This cover closes the left wheel bay of a floor robot and holds down the swinging wheel arm. From the robot's centre on the floor (x left, y rear, z up, mm), the bay spans x 101.8 to 134.6 and y -66.8 to 40.6, with its top edge at z 29. The arm pivots at y -51.6, z 29, on a 27.7 sleeve through the inner wall and a 6 trunnion through the outer; the chassis holds their lower halves. Raised, its case reaches z 56 over the axle and pushes up with 16 N. The 70 tyre (x 103 to 119) is centred at y 4, z 35. A lever (x 120 to 123) carries a 4 peg, x 112.5 to 131, at y -59.6, z 62, and may swing 27° rearward. A 14 N spring, 8 across, runs from it at x 127.5 to y 34. A switch with two 2 holes, 6.5 apart, sits at (109, -35.5). Screws of 2.6: (140, -34), (140, 26), (113, -72.5); dowels of 2.4: (140, 18), (121, -72.5). The ceiling is at z 73.3. Yearly need: 300,000.

The hood is bearing cap, upper stop and spring anchor in one, so one ABS moulding with 1.6 mm walls replaces several pieces.

Its roof lies at z 56.1, where the raised arm meets it directly over the axle. A hump clears the tyre by 1.5 mm and ends at 73.1, just under the ceiling. Half-round seats of 28.1 and 6.2 mm close over sleeve and trunnion.

A slot 4 mm wide lets the lever through, and its end stops the drop. A cross slot lets the hood pass over the peg during assembly. The spring's post is 3 × 4.45 mm. The pull acts 4.4 mm above the roof: 14 × 4.4 / 9.9 = 6 MPa.

The front dowel has a round hole. The rear dowel and rear screw have slots with 0.6 mm of float each way, pointing at the front dowel, so scatter in length doesn't bind. Two 2.04 mm pins grip the switch.

CAD program (CadQuery, mm):

```python
"""Left wheel hood."""

import math
import cadquery as cq

DRAFT = 0.6
WALL = 2
THIN = 1.6
COVE = 0.8
LEAD_IN = 0.4
DECK_Z = 73.3
WHEEL_TRAIN = [(0.5, 12, 45), (0.6, 12, 51), (0.8, 12, 45)]
WHEEL_SPANS = [m * (a + b) / 2 for m, a, b in WHEEL_TRAIN]
AXLE_Y = 4
WHEEL_D = 70
AXLE_Z, ARM_X, PIVOT_Z = WHEEL_D / 2, 120, 29
ARM_L = sum(WHEEL_SPANS)
ARM_RISE = math.degrees(math.asin((AXLE_Z - PIVOT_Z) / ARM_L))
PIVOT_Y = AXLE_Y - ARM_L * math.cos(math.radians(ARM_RISE))
WHEEL_DROP = 27
LEVER_L = 34
SLEEVE_D = 28.4
TRUNNION_D = 6
BAY_IN, BAY_OUT, BAY_FRONT, BAY_BACK, HOOD_Z = 101.8, 134.6, -66.8, 40.6, 56.1
HOOD_TOP = HOOD_Z + THIN
HOOD_SCREWS, HOOD_DOWELS, DOWEL_D = [(140, -34), (140, 26), (113, -72.5)], [(140, 18), (121, -72.5)], 2.4
HOOD_CLEAR, HOOD_FLOAT = 3.1, 0.6  # the front dowel locates a hood; its rear dowel and screw float so far each way in slots
SPRING_X, SPRING_POST_Y = 127.5, 34
SWITCH_AT, SWITCH_PITCH = (109, -35.55), 6.5
PEG_Y = PIVOT_Y + LEVER_L * math.cos(math.radians(90 + WHEEL_DROP / 2))


def block(x0, x1, y0, y1, z0, z1, draft=0):
    """A box that narrows toward z1 by the draft."""
    return (
        cq.Workplane("XY", origin=((x0 + x1) / 2, (y0 + y1) / 2, z0))
        .rect(x1 - x0, y1 - y0)
        .extrude(z1 - z0, taper=draft)
    )


def wheel_bay(extra=0):
    return (
        cq.Sketch()
        .rect(BAY_OUT - BAY_IN + 2 * extra, BAY_BACK - BAY_FRONT + 2 * extra)
        .vertices()
        .fillet(2.5 + extra)
    )


def hood_body(extra):
    """The hood with its hump over the tyre: outside for extra = the wall, inside for 0."""
    body = (
        cq.Workplane("XY", origin=((BAY_IN + BAY_OUT) / 2, (BAY_FRONT + BAY_BACK) / 2, PIVOT_Z))
        .placeSketch(wheel_bay(extra))
        .extrude(HOOD_Z + extra - PIVOT_Z, taper=DRAFT)
        .faces(">Z")
        .edges()
        .fillet(COVE + extra)
    )
    hump = (
        cq.Workplane("YZ", origin=(90, 0, 0))
        .center(AXLE_Y, AXLE_Z)
        .circle((WHEEL_D + 3) / 2 + extra)
        .extrude(40)
        .intersect(block(BAY_IN - extra, ARM_X + 0.8 + extra, -40, BAY_BACK - 3, PIVOT_Z, 80, DRAFT))
        .intersect(block(0, 200, -100, 100, HOOD_Z - 3, 80))
        .edges("%ELLIPSE")
        .fillet(COVE + extra)
    )
    body = body.union(hump)
    if extra:
        # the foot of the hump
        foot = cq.selectors.BoxSelector(
            (BAY_IN + 2, -40, HOOD_Z + extra - 0.1), (ARM_X + 4, BAY_BACK - 3, HOOD_Z + extra + 0.1)
        )
        body = body.edges("%LINE").edges(foot).fillet(COVE)
    return body


def hood_slot(place, width, depth, draft=0):
    """It points at the front dowel, so it takes up the scatter of the distance and still keeps the hood from turning."""
    way = math.degrees(math.atan2(place[1] - HOOD_DOWELS[1][1], place[0] - HOOD_DOWELS[1][0]))
    return (
        cq.Workplane("XY", origin=(*place, PIVOT_Z))
        .slot2D(width + 2 * HOOD_FLOAT, width, way)
        .extrude(depth, taper=draft)
    )


def arm_bearing(d, x0, x1):
    """For the left arm's sleeve or trunnion; each lies half in the chassis and half in the hood."""
    return cq.Workplane("YZ", origin=(x0, PIVOT_Y, PIVOT_Z)).circle(d / 2).extrude(x1 - x0)


def make_left_wheel_hood():
    lever_end, seat = PIVOT_Y + 11, DOWEL_D + 0.08
    base = cq.Workplane("XY", origin=(0, 0, PIVOT_Z))

    hood = hood_body(THIN)

    # screw lugs
    hood = hood.union(base.pushPoints(HOOD_SCREWS[:1]).circle(4.5).extrude(WALL))
    for screw, dowel, way in zip(HOOD_SCREWS[1:], HOOD_DOWELS, (90, 0)):
        middle = ((screw[0] + dowel[0]) / 2, (screw[1] + dowel[1]) / 2)
        hood = hood.union(base.pushPoints([middle]).slot2D(math.dist(screw, dowel) + 9, 9, way).extrude(WALL))

    # spring post; the shell over it keeps the hook on
    hood = hood.union(
        block(SPRING_X - 1.5, SPRING_X + 1.5, SPRING_POST_Y - 0.05, SPRING_POST_Y + 4.4, HOOD_TOP, DECK_Z - 0.6, DRAFT)
    )

    # pins for the switch
    hood = hood.union(
        cq.Workplane("XY", origin=(*SWITCH_AT, HOOD_TOP))
        .pushPoints([(-SWITCH_PITCH / 2, 0), (SWITCH_PITCH / 2, 0)])
        .circle(2.04 / 2)
        .extrude(5)
    )

    hood = hood.cut(hood_body(0))
    hood = hood.cut(arm_bearing(SLEEVE_D - 0.3, BAY_IN - 4, BAY_IN + 4))
    hood = hood.cut(arm_bearing(TRUNNION_D + 0.2, BAY_OUT - 1, BAY_OUT + 4))

    # the slot's end stops the drop
    hood = hood.cut(block(ARM_X - 0.5, ARM_X + 3.5, PEG_Y - 4, lever_end, HOOD_Z, HOOD_TOP))
    hood = hood.cut(block(ARM_X - 8, ARM_X + 11.5, PEG_Y - 2.5, PEG_Y + 2.5, HOOD_Z, HOOD_TOP))

    # screw and dowel holes
    hood = hood.cut(base.pushPoints(HOOD_SCREWS[::2]).circle(HOOD_CLEAR / 2).extrude(WALL))
    hood = hood.cut(base.pushPoints(HOOD_DOWELS[1:]).circle(seat / 2).extrude(WALL))
    hood = hood.cut(base.pushPoints(HOOD_DOWELS[1:]).circle(seat / 2 + LEAD_IN).extrude(LEAD_IN, taper=45))
    hood = hood.cut(hood_slot(HOOD_SCREWS[1], HOOD_CLEAR, WALL))
    hood = hood.cut(hood_slot(HOOD_DOWELS[0], seat, WALL))
    hood = hood.cut(hood_slot(HOOD_DOWELS[0], seat + 2 * LEAD_IN, 1.5 * LEAD_IN, 45))
    return hood


result = make_left_wheel_hood()
```
